A floor robot's fine filter is a paper pack that users take out, knock clean and replace. This frame holds the paper.

- Pocket in the dirt container: 84 × 27 mm, corners R2, 20.5 mm deep, open to the rear. A foam sheet 5 mm thick lies at its bottom.
- A foam strip, 3 wide and 1 thick, is stuck round the frame and fills the gap to the pocket.
- Paper: about 79 × 22 × 11 mm, 40 folds, glued in.
- At the rear a foam ring with an opening of 79.6 × 22.6 mm presses on the frame's edge.
- Air flows rearward at up to 1,400 Pa.
- Two fingertips must be able to pull it out, with nothing standing out of the pocket.
- 200,000 a year.

The load is small: 1,400 Pa on 79 × 22 mm is 2.4 N. ABS is stiff enough for that, and glue holds on it.

The frame is 82.6 × 25.6 mm, which leaves 0.7 mm all round for the strip to be squeezed into. Its depth of 15.3 mm is what the pocket leaves behind the foam sheet, less 0.2 mm.

The walls are 1.6 mm thick at half their depth; the draft takes them from 1.7 mm at the rear to 1.4 mm at the front edge. At the rear they turn in to a flat border, 3 mm wide, on which the foam ring seals.

The paper starts 4.5 mm inside. That space lets air from all the folds reach the outlet, and gives fingertips room behind a 7 mm wide bar across the middle. Behind the bar a 1.4 mm web reaches to the paper and backs it, where the air would otherwise bow it rearward.

Everything draws in one direction, so the mould needs no slides.

The part in CadQuery (millimetres):

```python
"""Filter frame. Its rear face lies on z = 0, and z runs forward, into the pocket; x is across its width."""

import cadquery as cq

DRAFT = 0.6
FILTER_W, FILTER_Z, FILTER_DEEP, FOAM_T = 84, (27, 54), 20.5, 5


def centred(w, h, r):
    return cq.Sketch().rect(w, h).vertices().fillet(r)


FILTER_H = FILTER_Z[1] - FILTER_Z[0]
FRAME_W, FRAME_H, FRAME_DEEP = FILTER_W - 1.4, FILTER_H - 1.4, FILTER_DEEP - FOAM_T - 0.2  # a foam band fills the gap round it
PLENUM = 4.5

frame = cq.Workplane("XY").placeSketch(centred(FRAME_W, FRAME_H, 1.5)).extrude(FRAME_DEEP, taper=DRAFT)

pocket = (
    cq.Workplane("XY", origin=(0, 0, FRAME_DEEP))
    .placeSketch(centred(FRAME_W - 3.2, FRAME_H - 3.2, 0.5))
    .extrude(1.2 - FRAME_DEEP, taper=DRAFT)
)
rear_opening = cq.Workplane("XY").placeSketch(centred(FRAME_W - 6, FRAME_H - 6, 1)).extrude(1.2)

# pull bar, on a web that backs the pleats
pull_bar = cq.Workplane("XY").rect(7, FRAME_H - 4).extrude(1.2)
web = cq.Workplane("XY", origin=(0, 0, 1)).rect(1.4, FRAME_H - 2).extrude(PLENUM - 1, taper=DRAFT)

result = frame.cut(pocket).cut(rear_opening).union(pull_bar).union(web)
```
